On the right leg of a walking aid, a link joins a hinge block beside the hip to a sliding sleeve on the front of the thigh. The datum is the mouth of the block's bore: X out of the bore, Z away from the body. Inside, two bushes for a 6 mm journal lie 0 to 8 and 16 to 24 mm deep; the link turns in them and is held by an M3 shoulder screw from behind. The lower end is at (165, −221, −84) mm and points along (0.21, −0.98, 0.05). Its last 118 mm must be straight and 6 mm across, for the sleeve and its clamp. A 2 mm pin crosses it 10 mm from the tip. The sleeve pulls with 50 N along its axis. With the hip against a stop, the leg strap instead pushes the sleeve fore or aft with 30 N, at full length 60 mm beyond the link's tip. Rain and sweat reach it; 20,000 a year.

Bushes and clamp both want 6 mm, so one bent bar can be hinge pin, link and slide, with no joint between them. The sleeve's axis passes 150 mm from the bore's mouth, so 50 N makes 7.5 N·m there. Over 21.2 mm³ that is 355 MPa if all of it is bending. The strap's 30 N asks more: up to 340 mm from the mouth, it makes 10.2 N·m there, or 480 MPa. 6061 aluminium would take a set; tempered 42CrMo4 yields above 750 MPa.

Two bends, of 51° and 63°, lead from the side of the hip to the front of the thigh. Both have a 30 mm radius, five times the bar, so one bending tool serves. The last leg keeps nearly 158 mm straight, more than sleeve and clamp need.

The M3 thread is in the inner end, within the rear bush, and the pin hole is near the free tip. So no hole weakens the bar at its most loaded place. Black zinc plating keeps off rust.

CAD program (CadQuery, mm):

```python
"""Right thigh rod."""

import math
import cadquery as cq

BLOCK_BORE_L = 24
SWIVEL_PLAY = 0.2
ROD_D, ROD_BEND_R = 6, 30
ROD_STUB, ROD_DIAGONAL, ROD_DROP = 44, 135, 176  # at its shortest the rod ends flush with the sleeve's foot, and at its longest 25 mm stay inside
ROD_BENDS, ROD_ROLL, ROD_TWIST = (51, 63), 62, -83.5
ROD_TAP_L = 6.5
CROSS_PIN_D = 2
CROSS_PIN_Z = 10
ROD_IN_BLOCK = BLOCK_BORE_L - SWIVEL_PLAY / 2
FIRST_CORNER = cq.Location((ROD_STUB, 0, 0), (1, 0, 0), ROD_ROLL) * cq.Location((0, 0, 0), (0, 0, 1), -ROD_BENDS[0])
SECOND_CORNER = (
    FIRST_CORNER
    * cq.Location((ROD_DIAGONAL, 0, 0), (1, 0, 0), ROD_TWIST)
    * cq.Location((0, 0, 0), (0, 0, 1), -ROD_BENDS[1])
)
ROD_TIP = SECOND_CORNER * cq.Location((ROD_DROP, 0, 0))
CROSS_PIN = ROD_TIP * cq.Location((-CROSS_PIN_Z, 0, 0))


def drilled_tap(d, tap_d, tap_depth, depth, point=118):
    """A blind tapped hole along X from the stub's end, with the drill's point."""
    return (
        cq.Workplane("XY", origin=(-ROD_IN_BLOCK, 0, 0))
        .polyline([
            (0, 0),
            (0, tap_d / 2),
            (tap_depth, tap_d / 2),
            (tap_depth, d / 2),
            (depth, d / 2),
            (depth + d / 2 / math.tan(math.radians(point / 2)), 0),
        ])
        .close()
        .revolve(360, (0, 0, 0), (1, 0, 0))
    )


def make_right_rod():
    """The origin is where the stub leaves the block; the stub is the pin of the sideways hinge."""
    corners = [cq.Vector(*place.toTuple()[0]) for place in (FIRST_CORNER, SECOND_CORNER, ROD_TIP)]
    path = cq.Wire.makePolygon([cq.Vector(-ROD_IN_BLOCK, 0, 0), *corners]).fillet(ROD_BEND_R)
    rod = (
        cq.Workplane("YZ", origin=(-ROD_IN_BLOCK, 0, 0))
        .circle(ROD_D / 2)
        .sweep(path)
        .faces("%PLANE")
        .edges()
        .chamfer(0.5)
    )
    cross_pin = cq.Workplane(cq.Plane(CROSS_PIN)).circle(CROSS_PIN_D / 2).extrude(ROD_D, both=True)
    return rod.cut(cross_pin).cut(drilled_tap(2.5, 3, ROD_TAP_L, ROD_TAP_L + 2))  # M3


result = make_right_rod()
```
